A 300 kg sliding fixture ends its travel against two fixed stops. Design that stop; the yearly need is two.

Heights are from the top face of the steel cross tube that carries the stop. Distances back are from that tube's flat rear face. The tube is 76.2 mm square.

- The fixture must halt with its contact plate exactly 48.9 mm behind the tube's face.
- The contact plate is 64 mm wide, and its lower edge is at +3 mm.
- A damper button, 16 mm in diameter and centred at +23 mm, presses on the same face with up to 3.5 kN.
- Parts of the fixture pass overhead at +52.7 mm.
- To one side, a locating plate starts 37 mm from the stop's centre line.

This is a plain block in compression, so I saw it from S235 flat bar, 63.5 x 101.6 mm, and weld it to the tube. The length of 48.9 mm sets the halt position. A saw can miss it by half a millimetre, and the weld can pull a block askew, so I cut both blocks 1 mm long, weld them on, and then mill their faces in one setting to 48.9 mm from the tube's face.

The 101.6 mm side stands upright, from 34.7 mm above the tube's top to 66.9 mm below it. The upper part covers the whole damper button, which reaches +31 mm, and stays 18 mm under the passing fixture. The lower part gives a long weld on the tube's face. The thrust acts above the tube and tries to tip the block, which puts only about 2 kN of pull on the lower weld.

The 63.5 mm width nearly matches the contact plate and leaves about 5 mm to the locating plate. A 76.2 mm bar would hit it. Under the button the pressure is 3,500 / 201 = 17 MPa, so the face needs no hardening.

The part in FreeCAD (millimetres):

```python
"""Stop anvil. Z = 0 is the tube's rear face, and Z points back. X runs across and Y upright, from a centre 16.1 mm below the tube's top."""

import FreeCAD as App
import Part
from FreeCAD import Vector

TUBE = 76.2
HALF = TUBE / 2
CROSS_Y = 533
TRAVEL = 400
PALLET_Y = 570
PALLET_DEPTH = 450
PALLET_REAR = PALLET_Y + PALLET_DEPTH
ANVIL_SECTION = (63.5, 101.6)
ANVIL_LENGTH = PALLET_REAR - TRAVEL - CROSS_Y - HALF

width, height = ANVIL_SECTION
result = Part.makeBox(width, height, ANVIL_LENGTH, Vector(-width / 2, -height / 2, 0))  # takes the sliding fixture at the end of its travel, clear of the locating plate

Part.show(result)
```
